Between a small servo motor and the reducer under it we need an adapter. Both stand upright in a robot's wrist, at the end of a long arm where every kilogram costs holding torque.

Heights count from the reducer's top face, on the common axis.
- Reducer: 168 outside, mouth 136, four M6 threads 14 deep on a 152 circle. It is full of grease. In the mouth its input gear, 38 across, turns on the motor's shaft; the gear's top is 6 below the reducer's top face.
- Motor: flange 130 square, pilot 110 and 3.2 high, four 9 holes on a 145 circle at the corners. Its shaft has a ground neck, 25 in diameter, that reaches 22 below the flange.

No grease may reach the motor and its brake. The motor weighs 9 kg, gives 21.5 N m at peak and is shaken sideways at 14 m/s². We build 60 a year.

A disc with two centring steps is lathe work, and 6061 keeps it near 1 kg, where steel would weigh about 3.

A 136 spigot, 5 deep, centres it in the reducer and ends 1 above the gear. A 110 recess on top centres the motor. Under that recess a 40 x 7 seat holds a lip seal on the shaft's 25 neck, with the lip toward the grease. The plate is 18 thick: 5 for the recess, 7 for the seal and 6 of floor, which the spigot makes 11. So the seal runs 5 to 12 below the motor's flange, well within the neck's 22. The spigot centres but doesn't seal, and the M8 threads run through to the reducer's face 0.5 outside it. So that face gets liquid gasket all round, and the M8 screws get thread sealant.

The two screw circles are almost equal, so they are turned 45 degrees apart. The motor's M8 threads lie under its corners, just outside the spigot. The M6 holes lie at the middle of its sides, where the screw heads clear the flange by 6 and can be reached with the motor in place. At 166 the plate stays inside the reducer's outline.

CAD program (CadQuery, mm):

```python
"""Wrist motor plate."""

import cadquery as cq

SLIP = 0.03
TOOL_CASE_MOUTH = 136
WRIST_PLATE_D, WRIST_PLATE_T, WRIST_PLATE_BOLT_R = 166, 18, 76
CLEARANCE = {3: 3.4, 4: 4.5, 5: 5.5, 6: 6.6, 8: 9, 10: 11, 12: 13.5, 16: 17.5, 20: 22}
SPIGOT = 5
PILOT_D, PILOT_DEPTH = 110, 5
SERVO_BOLT_R, SERVO_BOLT = 72.5, 8
NECK_D = 25
WRIST_SEAL = (25, 40, 7)

lip_d = NECK_D + 6
seat_depth = PILOT_DEPTH + WRIST_SEAL[2]

# Spigot for the reducer below
plate = (
    cq.Workplane("XY")
    .circle(WRIST_PLATE_D / 2)
    .extrude(WRIST_PLATE_T)
    .faces(">Z").edges().chamfer(1.5)
    .faces("<Z").edges().chamfer(0.5)
    .faces("<Z").workplane()
    .circle((TOOL_CASE_MOUTH - SLIP) / 2)
    .extrude(SPIGOT)
    .faces("<Z").edges().chamfer(1)
)

# seats for the shaft seal and the motor's pilot above
plate = (
    plate
    .faces(">Z").workplane().hole(PILOT_D, PILOT_DEPTH)
    .faces(">Z").workplane().hole(WRIST_SEAL[1], seat_depth)
    .faces(">Z").workplane().hole(lip_d)
)

seal_mouth = cq.selectors.BoxSelector(
    (-WRIST_SEAL[1] / 2 - 1, -WRIST_SEAL[1] / 2 - 1, WRIST_PLATE_T - PILOT_DEPTH - 0.5),
    (WRIST_SEAL[1] / 2 + 1, WRIST_SEAL[1] / 2 + 1, WRIST_PLATE_T - PILOT_DEPTH + 0.5),
    boundingbox=True,
)
plate = (
    plate
    .faces(">Z").edges(cq.selectors.RadiusNthSelector(0)).chamfer(0.5)
    .edges(seal_mouth).chamfer(0.5)
    .faces("<Z").edges(cq.selectors.RadiusNthSelector(0)).chamfer(0.5)
)

result = (
    plate
    .faces(">Z").workplane()
    .polarArray(WRIST_PLATE_BOLT_R, 0, 360, 4)
    .hole(CLEARANCE[6])
    .faces(">Z").workplane()
    .polarArray(SERVO_BOLT_R, 45, 360, 4)
    .hole(SERVO_BOLT)
)
```
